Design the straight member between the shoulder and elbow of a robot arm with 1250 mm reach.
- It spans 379 mm between the shoulders of two turned end pieces. Their spigots, Ø94.8 × 30, are bonded into it with structural epoxy.
- A 6 mm cross pin, 15 from each shoulder, clocks each end piece. Both pins lie on the same side, so that the joints at the two ends are parallel.
- Bending: 305 N m held all day, and up to 820 N m in an emergency stop.
- Bending of this member moves the tool about a metre away, so stiffness counts more than strength.
- Four supply and bus wires run loosely inside.
- The neighbouring forearm passes with its centre line 123.5 to the side; it is Ø82.
- It is visible and touched by people.
- 300 a year.

Stiffness sets the diameter. A Ø104 × 5 tube has a second moment of 1.91 × 10⁶ mm⁴; at Ø82 with the same wall it would be 0.90 × 10⁶, and the tube would bend twice as far. At Ø104 the forearm still passes with 30.5 mm to spare.

Drawn 6063-T6 tube can be ordered in this size, so it is sawn to 379 mm, faced and anodised, with hardly any tooling. Each end is bored to Ø95 for 31 mm. That trues the drawn bore and gives the epoxy an even 0.1 mm all round the spigot. A small chamfer leads the spigot in.

In the bored end the wall is 4.5 mm, and 820 N m gives about 25 MPa, and up to three times that at the edge of a pin hole, which 6063-T6 still bears. The bond sees 820,000 / (π × 47.4² × 30) = 3.9 MPa. The two 6 mm holes are reamed in one line through one wall only.

The part in CadQuery (millimetres):

```python
"""Upper tube."""

import cadquery as cq

UPPER_ARM = 580
LEAD_IN = 0.5
LARGE_PORT, MEDIUM_PORT = 85, 69  # from the axis to the side port's face
SHOULDER_END_H, UPPER_END_H = 32, 15  # from the coupling face to the tube

UPPER_TUBE = (104, 5)  # outside, wall
PLUG_L, TUBE_SEAT, TUBE_PIN = 30, 0.5, (6, 10)  # bonded length in a tube, what is bored from its wall there, cross pin
UPPER_SPAN = UPPER_ARM - LARGE_PORT - MEDIUM_PORT
UPPER_TUBE_L = UPPER_SPAN - SHOULDER_END_H - UPPER_END_H

size = UPPER_TUBE
length = UPPER_TUBE_L

bore = size[0] / 2 - size[1]
seat_d = 2 * (bore + TUBE_SEAT)

tube = cq.Workplane("XY").circle(size[0] / 2).circle(bore).extrude(length)
for end in ("<Z", ">Z"):
    tube = tube.faces(end).workplane(origin=(0, 0, 0)).cskHole(seat_d, seat_d + 2 * LEAD_IN, 90, PLUG_L + 1)

pin_holes = (
    cq.Workplane("YZ", origin=(-size[0] / 2, 0, 0))
    .pushPoints([(0, PLUG_L / 2), (0, length - PLUG_L / 2)])
    .circle(TUBE_PIN[0] / 2)
    .extrude(TUBE_PIN[1] + 1)
)

result = tube.cut(pin_holes)
```
